A toy robot shows two eyes and a smile in light behind a smoked window, and this part gives the light its shape. Positions are from the face's centre, x sideways and y up. The window's back has an oval recess 78.3 mm wide, 49.8 mm high and 1.8 mm deep, which also takes a 0.25 mm diffusing film and the front edge of a white lamp box behind it. A 4 mm wide pocket breaks the recess's lower edge. Three white lamps, 4.8 mm across, sit about 9 mm behind at (±20.3, 6.5) and (0, -6.3). The lamps must not show as bright spots, and no light may leak elsewhere. There is no load beyond the clamping of the stack. Yearly need: 200,000.

A lamp straight behind an opening would show as a bright spot. I therefore put each eye's lamp behind a solid disc and let the light out round it, through a ring 20.4 mm across and 2.1 mm wide. Every part of the ring is then equally far from the lamp. The smile is an arc of 10.6 mm radius and the same width, centred on its own lamp.

The discs would drop out of full rings, so two bridges 1.8 mm high split each ring and hold its disc.

The plate is black ABS, 1.2 mm thick, which blocks the light and leaves room in the recess for the film and the box's edge. It is 78 by 49.5 mm, 0.15 mm clear all round. All openings go straight through, so one mould half forms the whole stencil. The gate is on the lower edge, where the window's pocket takes its stub.

The model, in FreeCAD:

```python
"""Face mask. A stencil: the light comes through two split rings and a smile."""

import math
import FreeCAD as App
import Part
from FreeCAD import Vector

VISOR = (-56, 106.5, 136.5, 166, 44, 16, 2.15, 2.0)
RIM = 3.3
EYE_X, EYE_Y, EYE_D, LINE, EYE_GAP = 20.3, 6.5, 20.4, 2.1, 1.8
SMILE_Y, SMILE_R, SMILE_ANGLE = -6.3, 10.6, 60
MASK_T = 1.2
MASK_INSET = RIM + 1.7


def sin(angle):
    return math.sin(math.radians(angle))


def cos(angle):
    return math.cos(math.radians(angle))


def tan(angle):
    return math.tan(math.radians(angle))


def quadrant(half, flat, high, fullness, steps=8):
    """A quarter of a section of the toy's helmet, which gives the mask its outline: evenly spaced points from the widest line over the top, to 2 past the middle; the top falls away from the middle, as draft for the helmet's two halves, which meet there."""
    fine = [Vector(flat + (half - flat) * abs(cos(a / 2)) ** (2 / fullness), high * sin(a / 2) ** (2 / fullness), 0) for a in range(181)]
    fine.append(Vector(-2, high, 0))
    fine = [Vector(p.x, p.y * (1 - tan(2.2) * p.x / abs(high)), 0) for p in fine]
    run = [0.0]
    for a, b in zip(fine, fine[1:]):
        run.append(run[-1] + (b - a).Length)
    points = []
    for k in range(steps):
        s = run[-1] * k / steps
        i = max(j for j, r in enumerate(run) if r <= s)
        points.append(fine[i] + (fine[i + 1] - fine[i]) * ((s - run[i]) / (run[i + 1] - run[i])))
    return points + [fine[-1]]


def half_section(row):
    _, bottom, mid, top, half, flat, over, under = row
    return quadrant(half, flat, bottom - mid, under)[::-1] + quadrant(half, flat, top - mid, over)[1:]


def oval(row, inset):
    """A whole section of the helmet, drawn in by inset, about its widest line."""
    half = half_section((row[0], row[1] + inset, row[2], row[3] - inset, row[4] - inset, *row[5:]))[1:-1]
    points = [Vector(0, row[1] + inset - row[2], 0), *half, Vector(0, row[3] - inset - row[2], 0)]
    points += [Vector(-p.x, p.y, 0) for p in half[::-1]]
    curve = Part.BSplineCurve()
    curve.interpolate(Points=points, PeriodicFlag=True, Parameters=[float(i) for i in range(len(points) + 1)])
    return Part.Face(Part.Wire([curve.toShape()]))


def ring(x, y, radius):
    base = Vector(x, y, -MASK_T)
    return Part.makeCylinder(radius, MASK_T, base).cut(Part.makeCylinder(radius - LINE, MASK_T, base))


mask = oval(VISOR, MASK_INSET).extrude(Vector(0, 0, -MASK_T))

for x in (-EYE_X, EYE_X):
    gap = Part.makeBox(EYE_D + 1, EYE_GAP, MASK_T, Vector(x - (EYE_D + 1) / 2, EYE_Y - EYE_GAP / 2, -MASK_T))
    mask = mask.cut(ring(x, EYE_Y, EYE_D / 2).cut(gap))

smile_top = SMILE_Y - SMILE_R * cos(SMILE_ANGLE)
keep = Part.makeBox(3 * SMILE_R, SMILE_R, MASK_T, Vector(-1.5 * SMILE_R, smile_top - SMILE_R, -MASK_T))
mask = mask.cut(ring(0, SMILE_Y, SMILE_R).common(keep))

result = mask
Part.show(result)
```
